The plastic shell of a robot's head is screwed to a steel floor plate inside it. This part makes the connection at the back; two are used, side by side.

Measure from the floor's top face and the M4 thread in it. The floor ends 18 mm behind the thread. There, after a gap of 0.5 mm, the shell's lower half takes over, with its inner face at the same level. It curves up with an inside radius of 30 mm into a rear wall about 52 to 56 mm behind the thread. At 39.5 mm up is the seam to the upper half, where the wall begins to curve forward. The part should also strengthen this bonded seam.

Two dimples in the lower half's curve, 4 mm wide, 1.4 mm deep and 20 mm apart, are there to locate it. They lie 35 mm behind the thread, evenly to either side of it, and are drilled square to the surface, which rises at 20° there. Someone pulling at the head may put 50 N on this lug. The screw is driven from above. 200 a year.

One curved strip can do both jobs: hold the shell down and bridge its seam. It lies on the floor under the screw, runs back onto the shell, follows the curve up the rear wall and ends 8 mm above the seam, glued to both halves.

The strip must match the shell's inside closely for a thin glue line, so it is printed in PA12 with 0.1 mm left for glue. It is 32 wide and 4 thick.

At the screw a round pad, 12 across, fills that 0.1 mm, so the screw clamps solidly onto steel and does not bend the strip. The hole is 4.5.

The free length is the 18.5 mm from the screw to the shell's edge. 50 N there makes 0.93 N m; at the hole, 930 / (27.5 x 4² / 6) = 13 MPa, which PA12 carries with a good margin. But the pull comes down the rear wall, up to 56 mm behind the screw, and only the stiffness of the whole shell keeps the lever short. Without that help, 50 N makes 2.8 N m and 2800 / 73.3 = 38 MPa. Printed PA12 breaks at about 45 MPa, so the lug still holds, but with little to spare.

Two pips on the curve drop into the dimples and hold the lug in place while the glue sets.

CAD program (CadQuery, mm):

```python
"""Nape lug. The floor's top face is at z = -24, and the thread's axis at x = 0, y = 74; +y points to the back."""

from math import atan2, cos, pi, radians, sin, tan
import cadquery as cq

WALL = 3
BOND = 0.1  # glue line
PAD = 4  # wall of lugs, and of the printed pieces that are glued in
PIP_D, PIP_H = 4, 1.4  # what is glued in has pips, which seat in dimples drilled from a jig inside the shell
HEAD_W, HEAD_BOTTOM, HEAD_CORNER = 294, -27, 30
FACE_Y, FACE_Z, FACE_LEAN = -102, 76, 53  # middle of the head's sloping front; degrees back from upright
BEZEL_DOWN, BEZEL_UP = 99, 93
CHIN_Y, HEEL_Y, NAPE = -134, 129, (134, 32)
HEAD_SEAM = 15.5
FLOOR_LUG_W = 32
FLOOR_LUG_LAP = 8
FLOOR_TOP = HEAD_BOTTOM + WALL
FLOOR_SCREWS = [(-72, -100), (72, -100), (-58, 74), (58, 74)]
CLEAR = {3: 3.4, 4: 4.5, 5: 5.5, 6: 6.6, 8: 9}  # ISO 273


FACE = cq.Plane((0, FACE_Y, FACE_Z), (1, 0, 0), (0, -cos(radians(FACE_LEAN)), sin(radians(FACE_LEAN))))
NOSE, BROW = FACE.toWorldCoords((0, -BEZEL_DOWN)), FACE.toWorldCoords((0, BEZEL_UP))


def head_slice(inset):
    """A slice of the head, as wide as the lug."""
    return (
        cq.Workplane("YZ")
        .polyline([(NOSE.y, NOSE.z), (CHIN_Y, HEAD_BOTTOM), (HEEL_Y, HEAD_BOTTOM), NAPE, (BROW.y, BROW.z)])
        .close()
        .offset2D(-inset, "intersection")
        .extrude(FLOOR_LUG_W / 2, both=True)
        .edges("|X")
        .edges("<Z or >Y")
        .fillet(HEAD_CORNER + 3 - inset)
    )


y = FLOOR_SCREWS[-1][1]
tip, skin = y - 7, WALL + BOND

piece = head_slice(skin).cut(head_slice(skin + PAD))
piece = piece.intersect(
    cq.Workplane("XY", origin=(0, tip, HEAD_BOTTOM)).box(
        FLOOR_LUG_W, HEAD_W, HEAD_SEAM + FLOOR_LUG_LAP - HEAD_BOTTOM, centered=(True, False, False)
    )
)

screw = cq.Workplane("XY", origin=(0, y, FLOOR_TOP))
piece = piece.union(screw.circle(6).extrude(PAD))
piece = piece.cut(screw.circle(CLEAR[4] / 2).extrude(2 * PAD))

# Pips shaped like a drill's point, on the curve of the shell's lower half
corner = HEAD_CORNER + 3
heel_angle = pi - atan2(NAPE[1] - HEAD_BOTTOM, NAPE[0] - HEEL_Y)
arc_y, arc_z = HEEL_Y - corner / tan(heel_angle / 2), HEAD_BOTTOM + corner
d, point = PIP_D - BOND, PIP_H - BOND
pip = (
    cq.Workplane("XZ")
    .polyline([(0, -1), (d / 2, -1), (d / 2, point - 0.3 * d), (0, point)])
    .close()
    .revolve(360, (0, 0), (0, 1))
    .rotate((0, 0, 0), (0, 0, 1), 37)
    .translate((0, 0, corner - WALL))
    .rotate((0, 0, 0), (1, 0, 0), 180 + 20)
)
for side in (-1, 1):
    piece = piece.union(pip.translate((side * (FLOOR_LUG_W - 12) / 2, arc_y, arc_z)))

result = piece
```
